At the hip, the motor housing is open at the back, yet the thigh's far plate needs something to turn on there. Please close that gap.

Datum: the housing's rear face, going outward, in mm. The housing is 114 in diameter with an 85 bore, and has eight M5 threads, 14 deep, on a 102 circle, starting at 22.5 degrees. The far plate's inner face is at 12.5. In it sits a 40 x 52 x 7 bearing whose inner ring is yours; it brings up to 2 kN sideways.

An 8 mm harness comes out of the housing's middle, its centre 2.5 beyond the datum. It has to leave at the rim, at 270 degrees, where the housing's wall has a notch 12 wide and 14 deep from the datum. The plate swings 195 degrees round your part, so the harness may not stick out toward it. We build 50 a year.

The cap carries a bearing on the motor's axis, so it is turned, from 6061, and the screw holes and the cable notch follow on the mill.

A pilot of 84.96 mm, 1.5 long, centres it in the housing. The disc is 11.5 thick, and a 1 mm shoulder brings the bearing to the plate's face at 12.5. The shoulder is only 43 mm across, so it touches the inner ring alone. The stub is 40.01 mm, a slightly tight fit, and 7 long, with a 30 mm bore.

The harness decides the inside. Its far side lies 6.5 mm beyond the housing, so the cap is hollowed 7 deep, and a notch 12 wide and 7 deep lets it out through the rim. That leaves a 4.5 mm web, which is loaded mostly in its own plane.

Four of the eight threads are used. The M5 heads sink 5.5 mm, clear of the swinging plate.

The part in CadQuery (millimetres):

```python
"""Rear cap 32. z = 0 is the joint's output face; the housing's rear face, the brief's datum, lies at z = -136, and outward is toward -z."""

import math
import cadquery as cq

CLEAR = {2.5: 2.9, 3: 3.4, 4: 4.5, 5: 5.5, 6: 6.6, 8: 9, 10: 11}  # clearance holes
SINK = {2.5: 5, 3: 6.5, 4: 8, 5: 10, 6: 11, 8: 15, 10: 18}  # counterbores
LEAD = 0.5  # lead-in chamfers
PLAY = 0.04  # of pilots and bonded seats, taken off the shaft
TIGHT = 0.01  # a bearing on its shaft: k5


def half_section(points):
    """A turned outline of (radius, z) corners; a third number chamfers that corner."""
    out = []
    for before, corner, after in zip(points[-1:] + points[:-1], points, points[1:] + points[:1]):
        for other in (before, after) if len(corner) > 2 else ():
            part = corner[2] / math.dist(corner[:2], other[:2])
            out.append((corner[0] + (other[0] - corner[0]) * part, corner[1] + (other[1] - corner[1]) * part))
        if len(corner) == 2:
            out.append(corner)
    return out


SPIGOT = 1.5  # depth of every pilot
NOTCH_ANGLE = 270
NOTCH_W = 12

d = 114  # outside
pcd, m = 102, 5  # the long screws: circle, thread
motor_d = 85
rear = -136

CAP_T, STUB = 11.5, (40, 52, 7)  # the hip ends in a cap, whose stub runs in the far plate of the thigh
CAP_ROOM = 7  # its hollow, and the notch in its rim, give the body's harness room to bend

spigot, stub, back = motor_d / 2 - PLAY / 2, (STUB[0] + TIGHT) / 2, rear - CAP_T
section = [
    (spigot - 3, rear + SPIGOT),
    (spigot, rear + SPIGOT, LEAD),
    (spigot, rear),
    (d / 2, rear, LEAD),
    (d / 2, back, LEAD),
    (stub + 1.5, back),
    (stub + 1.5, back - 1),
    (stub, back - 1),
    (stub, back - 1 - STUB[2], LEAD),
    (15, back - 1 - STUB[2], LEAD),
    (15, rear - CAP_ROOM),
    (spigot - 3, rear - CAP_ROOM),
]

cap = cq.Workplane("XZ").polyline(half_section(section)).close().revolve(360, (0, 0), (0, 1))

outside = cq.Workplane(cq.Plane(origin=(0, 0, back), xDir=(1, 0, 0), normal=(0, 0, -1)))
cap = (
    cap.copyWorkplane(outside)
    .polarArray(pcd / 2, -22.5, 360, 4)
    .cboreHole(CLEAR[m], SINK[m] - 0.8, m + 0.5, CAP_T)
)

notch = (
    cq.Workplane("XY")
    .box(d - motor_d + 12, NOTCH_W, CAP_T, centered=(True, True, False))
    .translate((d / 2, 0, rear - CAP_ROOM))
    .rotate((0, 0, 0), (0, 0, 1), NOTCH_ANGLE)
)

result = cap.cut(notch)
```
